A drone's engine cowl weighs about 60 g and is held by one support on each side, standing out behind a plywood bulkhead.

Datum: x forward, y outward from the centre line, z from the support's middle height.
- Bulkhead: rear face at x −240, 6 mm thick, with a slot through it 4.3 wide (centred on y 41) and 14.3 high (centred on z 0).
- Cowl: its inner pad bears on a plane at y 45.5. Two M3 screws come in from outside at x −272, z ±6.5, and reach in to y 41.3.
- Rubber engine mounts reach out to y 34.5 and need a few millimetres to shake.
- Load: the cowl shaken at 20 g, about 6 N a side, acting at the cowl's centre of mass near x −320.
- The cowl comes off at every engine service.
- Oil mist and warmth.
- 100 a year, one shape for both sides.

The support is a short cantilever 38 mm long. The 6 N acts at the cowl's centre of mass, 80 mm behind the bulkhead, so the moment at the root is about 0.5 N m. Shaken up and down, that puts under 4 MPa in a tenon 4 mm thick and 14 mm high, and PA12 bears over 40, so stiffness and a sound root matter more than strength. I use a plate 6.5 mm thick and 23 mm high.

A 4 x 14 mm tenon fills the full 6 mm of the bulkhead and is glued there. The plate's shoulder bears on the rear face on three sides of it, so the glue is not loaded by bending alone.

The inner face is at y 39, 4.5 mm clear of the rubber mounts. Two blind holes, 4 mm across and 5.5 mm deep, take melted-in brass inserts: threads cut in plastic would wear with repeated removal. The holes go past the screw tips at y 41.3.

A 14 mm hole through the middle takes out about a gram and leaves 4.5 mm above and below.

Sintered PA12 stands oil, takes inserts well and needs no tool for 100 pieces. The shape is symmetrical about z 0, so turning it over gives the other side.

CAD program (build123d, mm):

```python
"""Cowl bracket."""

from build123d import *

HULL_END = -240
FIREWALL_T = 6
COWL_SCREW_X = -272
BRACKET_Y = (39, 45.5)
CUT = Mode.SUBTRACT


def block(x0, x1, y0, y1, z0, z1, mode=Mode.ADD, r=0, at=Location()):
    """A box between limits, its upright edges rounded by r."""
    box = Solid.make_box(abs(x1 - x0), abs(y1 - y0), abs(z1 - z0), Plane((min(x0, x1), min(y0, y1), min(z0, z1))))
    add(at * (box.fillet(r, box.edges().filter_by(Axis.Z)) if r else box), mode=mode)


def rod(a, b, d, mode=Mode.ADD, end_d=None, at=Location()):
    """A round boss or bore from a to b; a cone if end_d is given."""
    way = Vector(b) - Vector(a)
    plane = Plane(a, z_dir=way)
    add(at * (Solid.make_cone(d / 2, end_d / 2, way.length, plane) if end_d else Solid.make_cylinder(d / 2, way.length, plane)), mode=mode)


inner, outer = BRACKET_Y
with BuildPart() as bracket:
    block(COWL_SCREW_X - 6, HULL_END, inner, outer, -11.5, 11.5)
    block(HULL_END, HULL_END + FIREWALL_T, inner, inner + 4, -7, 7)
    for z in (-6.5, 6.5):
        rod((COWL_SCREW_X, outer, z), (COWL_SCREW_X, inner + 1, z), 4, CUT)
    rod((-254, inner, 0), (-254, outer, 0), 14, CUT)

result = bracket.part
```
